A small outdoor camera turns on its foot by walking a pinion round a fixed gear. You are designing that pinion.

The fixed gear is acetal, with 90 external teeth of module 0.8 and 20 degrees pressure angle, 5 mm thick. It lies at 12.5 to 17.5 mm above the foot's underside. The motor's shaft is parallel to the camera's axis, 44 mm from it. It comes down from above and ends at 12.5 mm. It is 5 mm thick with two flats 3 mm apart.

The space for the pinion is 10.5 to 19 mm high, and a seal begins 55.5 mm from the camera's axis. At most 0.7 N m is needed about that axis, at 60 degrees a second. The gears run greased behind a seal, from -20 to 50 °C, and should turn freely when cold. 40 a year.

The centre distance decides the teeth: 2 x 44 / 0.8 = 110, less the gear's 90, leaves 20. The ratio is 4.5. The tips reach 52.8 mm from the camera's axis, 2.7 mm short of the seal.

At the gear's 36 mm pitch radius, 0.7 N m is 19 N on a tooth. On a 5 mm face that bends the tooth with about 19 / (5 x 0.8 x 0.32) = 15 MPa. Strength is no issue, so I choose free-cutting C360 brass, which hobs cleanly and runs well against acetal.

The blank is turned and parted off, then hobbed. The teeth are 0.08 mm thinner than nominal, for play when acetal and metal change size differently.

The bore is broached to 5.06 x 3.06 mm, to match the shaft's two flats. They carry the torque, so the adhesive only has to keep the pinion from sliding off. It needs no hub or set screw, and at 5 mm thick it matches the gear and keeps clear above and below.

The part in OpenSCAD (millimetres):

```openscad
// Camera pinion, about its own axis. z = 0 is its lower face, 12.5 mm above the foot's underside.

$fn = 96;

MODULE = 0.8;
PINION_TEETH = 20;
BACKLASH = 0.08;
GEAR_T = 5;
FLATTED_BORE = [5.06, 3.06, 0.4];  // length, width, corner radius
FLANK_STEPS = 12;
eps = 0.01;

function polar(r, angle) = r * [cos(angle), sin(angle)];

// Centre of the circle through three points.
function arc_centre(a, b, c) =
    let (d = 2 * (a.x * (b.y - c.y) + b.x * (c.y - a.y) + c.x * (a.y - b.y)))
    [
        (a * a) * (b.y - c.y) + (b * b) * (c.y - a.y) + (c * c) * (a.y - b.y),
        (a * a) * (c.x - b.x) + (b * b) * (a.x - c.x) + (c * c) * (b.x - a.x)
    ] / d;

// Points of the arc from a through b to c, which must not cross the -x direction of its centre.
function three_point_arc(a, b, c) =
    let (
        m = arc_centre(a, b, c),
        from = atan2(a.y - m.y, a.x - m.x),
        to = atan2(c.y - m.y, c.x - m.x)
    )
    [for (i = [0 : FLANK_STEPS]) m + polar(norm(a - m), from + (to - from) * i / FLANK_STEPS)];

function involute(base, r) = tan(acos(base / r)) - acos(base / r) * PI / 180;

// Outline of an involute spur gear of 20 degrees, a tooth on +x.
module spur(teeth) {
    pitch = MODULE * teeth / 2;
    base = pitch * cos(20);
    tip = pitch + MODULE;
    root = pitch - 1.25 * MODULE;

    // Half the angle that a tooth spans at each radius, from root to tip.
    flank = [for (r = [root, pitch, tip])
        polar(r, ((PI * MODULE / 2 - BACKLASH) / (2 * pitch)
            + involute(base, pitch) - involute(base, max(r, base))) * 180 / PI)];
    fall = three_point_arc(flank[2], flank[1], flank[0]);
    rise = [for (i = [FLANK_STEPS : -1 : 0]) [fall[i].x, -fall[i].y]];
    tooth = concat(rise, fall);

    polygon([
        for (k = [0 : teeth - 1])
            let (middle = 360 * k / teeth)
            for (p = tooth)
                [p.x * cos(middle) - p.y * sin(middle),
                 p.x * sin(middle) + p.y * cos(middle)]
    ]);
}

module rectangle_rounded(length, width, radius) {
    offset(r = radius)
        square([length - 2 * radius, width - 2 * radius], center = true);
}

module pinion() {
    difference() {
        linear_extrude(GEAR_T)
            spur(PINION_TEETH);
        translate([0, 0, -eps])
            linear_extrude(GEAR_T + 2 * eps)
                rectangle_rounded(FLATTED_BORE[0], FLATTED_BORE[1], FLATTED_BORE[2]);
    }
}

pinion();
```
